The 5 mm acrylic deck of a track trolley overhangs its front beam: the deck's edge lies 108.5 mm ahead of the beam's axis, and the beam is 45 mm wide. On each side, one M6 screw on that axis holds the deck down, through a 14 mm sleeve as long as the deck is thick, in a 16 mm hole. We need something on top, at each screw, that holds the acrylic down without cracking it. Instruments belong further back, but up to 40 N of them may get set down on the overhang. The deck is free for 100 mm to either side of the screw, and for 300 mm behind it. It's used outdoors in sun and rain, and six are wanted a year.

With 40 N at the edge, the deck tips about the beam's front corner, 22.5 mm from the screws. They hold 40 × 86 / 22.5 = 153 N: about 76 N each with the load midway between them, but all of it on one screw with the load straight ahead of that one. The sleeve nearly fills the hole, so a bare screw head would hold no acrylic at all.

A broad plate solves that: 250 × 115 mm of 1.52 mm aluminium, laid dry on the deck and clamped on the sleeve. It mustn't be bonded: from 20 to 60 °C, acrylic grows about 0.5 mm more than aluminium over the plate's length, and a bond would strain it. Dry, the deck can slide under the plate, with 1 mm of room round the sleeve. The load is spread under the plate and not round the edge of a hole. The 6.6 mm screw hole is 18.5 mm off the plate's middle, so the plate reaches forward to 2 mm from the deck's edge and 143.5 mm back, past the beam on both sides.

It is laser-cut flat with 2 mm corners and powder-coated white, for weather.

CAD program (CadQuery, mm):

```python
"""Deck strip. Spreads the screw's load over the overhanging deck."""

import cadquery as cq

PROFILE = 45
HALF = PROFILE / 2
SHEET = 1.52
CLEAR = {3: 3.4, 4: 4.5, 5: 5.5, 6: 6.6, 8: 9}
WHEELBASE = 460
MAST_X = WHEELBASE / 2 - 56
DECK_L = 490
DECK_X = MAST_X - HALF  # the deck's rear end, from the trolley's middle
STRIP_L = 250
STRIP_W = 115
STRIP_CORNER = 2
STRIP_X = DECK_X - DECK_L + 2

strip = (
    cq.Workplane("XY")
    .moveTo(STRIP_X + WHEELBASE / 2 + STRIP_L / 2, 0)
    .rect(STRIP_L, STRIP_W)
    .extrude(SHEET)
    .edges("|Z")
    .fillet(STRIP_CORNER)
    .faces("<Z")
    .workplane(origin=(0, 0, 0))
    .hole(CLEAR[6])
)

result = strip
```
